- Carries current from a trip coil to a breaker's stationary contact tip, and leads the arc from there into a stack of steel plates.
- Datum: centre of the tip's underside; x forward, y up.
- The tip is 3.4 mm along x and 4 mm wide, and is welded on top.
- A steel yoke is soldered on at x 4.2, y -1.7 to -4.3. The coil's 1.3 mm wire is welded to the same plane at y -7.8.
- The arc plates start at x -5.05 and stand from y -10.7 to -26.7. A case wall begins at x -3.1, below y -5.2. A round case post crosses below the tip, centred at x 0, y -4.2; it is up to 6.33 mm thick over the strip's width.
- 5 A continuously; 10 kA for a few milliseconds.
- 400,000 a year.

Current, arc and three joints can share one bent strip. I form it in copper from slit stock 6 x 1 mm, so the die only cuts to length and bends.

It is an upside-down U. The tip sits on its top, which is wider than the tip by 1 mm on each side. The front leg is 10.7 mm high and offers one flat face to both yoke and coil wire. The rear leg runs down 26.7 mm, to the foot of the arc plates, so the arc has a continuous edge to follow. That leg stands 0.85 mm from the first plate and 0.1 mm from the wall. The legs are 6.4 mm apart inside and straddle the post, with about 0.035 mm to spare on each side.

At 10 kA a section of 6 mm² warms by about 14 K per millisecond, so the fault does not set the size. Inside bend radii equal the thickness.

The part in OpenSCAD (millimetres):

```openscad
// Fixed contact. x is forward and y up; the brief's datum, the centre of the
// tip's underside, lies at x 30, y 7.7, in the middle of the strip's width.

$fn = 96;
eps = 0.01;

HORN_T = 1;
HORN_W = 6;
HORN_FRONT = 33.7;
HORN_BACK = 26.3;
HORN_TOP = 7.2;
HORN_FRONT_END = -3;
HORN_BACK_END = -19;
HORN_BEND = HORN_T + HORN_T / 2;  // bend radius at the middle of the strip

// Area inside a bend of radius r, running past the ends of both legs
module bend_area(r) {
    low = HORN_BACK_END - 2 * HORN_BEND;
    offset(r = r)
        translate([HORN_BACK + HORN_BEND, low])
            square([HORN_FRONT - HORN_BACK - 2 * HORN_BEND,
                    HORN_TOP - HORN_BEND - low]);
}

module horn_profile() {
    middle = (HORN_FRONT + HORN_BACK) / 2;
    depth = 10 * HORN_T;
    difference() {
        bend_area(HORN_BEND + HORN_T / 2);
        bend_area(HORN_BEND - HORN_T / 2);

        // end of the back leg
        translate([HORN_BACK - HORN_T, HORN_BACK_END - depth])
            square([middle - HORN_BACK + HORN_T + eps, depth]);

        // end of the front leg
        translate([middle, HORN_BACK_END - depth])
            square([HORN_FRONT + HORN_T - middle,
                    HORN_FRONT_END - HORN_BACK_END + depth]);
    }
}

linear_extrude(height = HORN_W, center = true)
    horn_profile();
```
